On the outside of a battery case, this part carries the two terminals where the pack's leads meet the cart's supply leads and where a charger is clipped on. It sits against a flat insulating wall; taking as datum the midpoint between that wall's two 4 mm fixing holes, the holes lie 42 mm to each side, and two 4 mm leads come out of the case 19 mm below. Each terminal takes an M5 screw and a ring lug with an 11 mm eye, 2 mm thick and with a 5 mm tongue, at 10 A and 25.6 V. A sideways tug of 50 N, 17 mm from the screw, must not swing a lug round, rain reaches everything, and 40 are built a year.

What fails on such a terminal is the lug that turns, loosens its screw and swings toward its neighbour. So each lug lies in a keyhole pocket 2 mm deep: 11.6 mm for the eye and a 5.8 mm slot for the tongue, running out of the front at an angle. The tug gives 50 x 17 = 850 N mm. Because the slot leaves at an angle, one of its walls is short. That wall takes the tug about 7 mm from the screw with some 120 N, or 20 MPa on its 2 x 3 mm, under half of what PA12 bears.

The bar is 104 x 16 x 16 mm, with the terminals 50 mm apart so that charger clips don't touch. Under each eye a 6 mm hole, 10 mm deep, takes a threaded M5 insert, since nylon threads would wear. Two 5 mm holes at ±8 mm bring the pack's leads straight up through the bar. Pilot holes in the back at ±42 mm take the fixing screws.

PA12 insulates, and powder printing makes the angled pockets without tools. The front edges are rounded by 2 mm.

CAD program (FreeCAD, mm):

```python
"""Terminal bar. Each lug lies in a keyhole pocket, so that a tug on its lead can't swing it round.

Origin in the middle of the top face, 8 mm above and 8 mm in front of the midpoint between the wall's fixing holes; z points up and the front faces -y.
"""

import FreeCAD as App
import Part
from FreeCAD import Vector

PILOT = {2.9: 2.3, 3.5: 2.8, 4.2: 3.3}  # for tapping screws
CASE_T = 1.2
BUSBAR_T = 2
TERMINAL_L, TERMINAL_W, TERMINAL_X, TERMINAL_SCREW_X = 104, 16, 25, 42
LUG_D = 11
LUG_ANGLE = -50
LEAD_HOLE_X = 8
SHIELD_FOOT = 4.5
Y, Z = Vector(0, 1, 0), Vector(0, 0, 1)


def pm(size):
    return (-size, size)


def holes(d, depth, places, way=Z):
    """Cylinders that reach from each place down into the work, against way."""
    return [Part.makeCylinder(d / 2, depth, p, -way) for p in places]


TERMINAL_SCREWS = [Vector(x, TERMINAL_W / 2 + SHIELD_FOOT + CASE_T, -TERMINAL_W / 2) for x in pm(TERMINAL_SCREW_X)]
LUG_SEATS = [Vector(x, 0, -BUSBAR_T) for x in pm(TERMINAL_X)]

bar = Part.makeBox(TERMINAL_L, TERMINAL_W, TERMINAL_W, Vector(-TERMINAL_L / 2, -TERMINAL_W / 2, -TERMINAL_W))
front_edges = [e for e in bar.Edges if e.CenterOfMass.y < -TERMINAL_W / 2 + 0.01 and e.BoundBox.XLength > 1]
bar = bar.makeFillet(2, front_edges)

cuts = holes(LUG_D + 0.6, BUSBAR_T, [p + Vector(0, 0, BUSBAR_T) for p in LUG_SEATS])
for seat in LUG_SEATS:
    slot = Part.makeBox(5.8, 2 * TERMINAL_W, BUSBAR_T, Vector(-5.8 / 2, -2 * TERMINAL_W, 0))
    slot.Placement = App.Placement(seat, App.Rotation(Z, LUG_ANGLE))
    cuts.append(slot)
cuts += holes(6, 10, LUG_SEATS)  # M5 inserts
cuts += holes(5, TERMINAL_W, [Vector(x, 0, 0) for x in pm(LEAD_HOLE_X)])  # the pack's leads come up here
cuts += holes(PILOT[3.5], 17, TERMINAL_SCREWS, Y)

for tool in cuts:
    bar = bar.cut(tool)

result = bar.removeSplitter()
Part.show(result)
```
